On the hood of a brick-built bulldozer stands a plastic exhaust pipe, about 70 mm tall. The pipe has no fixing of its own. Design the piece that joins it to the hood.

- Hood: a 4.9 mm round hole, 2.8 mm deep and open below, in a flat top.
- Pipe: 9.4 mm outside. Its bore is 6.2 mm at the mouth and narrows by 0.6° a side.
- The pipe must stand square to the hood and be free to be turned to any direction.
- The air cleaner's wall is 13 mm from the hole's centre.
- Load: the pipe's few grams, and knocks. A knock may pull the joint apart, but must not break it.
- Assembly by hand, without glue; it must come apart again.
- 20,000 a year, used indoors.

Both neighbours offer a round hole, so the piece is a double-ended plug with a collar between.

Downwards, a 4.95 mm peg enters the hood's 4.9 mm hole for 2.8 mm. Upwards, a 6 mm spigot enters the pipe. It starts at 6.25 mm and narrows by the same 0.6° as the bore, so it is 0.05 mm tight over its whole length and not only at the mouth. Both joints can be turned and pulled apart.

The collar is 11 mm across and 1.6 mm thick. It gives the pipe a flat seat and rests on the hood, which keeps the pipe square and takes the first of a sideways knock. Its edge stays 7.5 mm clear of the air cleaner.

It is moulded in ABS. A 3 mm hole runs right through, which leaves a wall of about 1.6 mm in the spigot and 1 mm in the peg, so neither has a thick core that would sink and spoil the fit.

The part in CadQuery (millimetres):

```python
"""Exhaust foot. Joins the pipe to a pin hole."""

import cadquery as cq

PIN = 4.95
TIGHT = 0.05
DRAFT = 0.6
LAND = 2.8
EXHAUST_D = 9.4

foot = (
    cq.Workplane("XY")
    .circle((EXHAUST_D + 1.6) / 2)
    .extrude(1.6)
    .faces("<Z")
    .workplane()
    .circle(PIN / 2)
    .extrude(LAND)
    .faces(">Z")
    .workplane()
    .circle((6.2 + TIGHT) / 2)
    .extrude(6, taper=DRAFT)
    .faces(">Z")
    .workplane()
    .hole(2 * 1.5)
)

result = foot
```
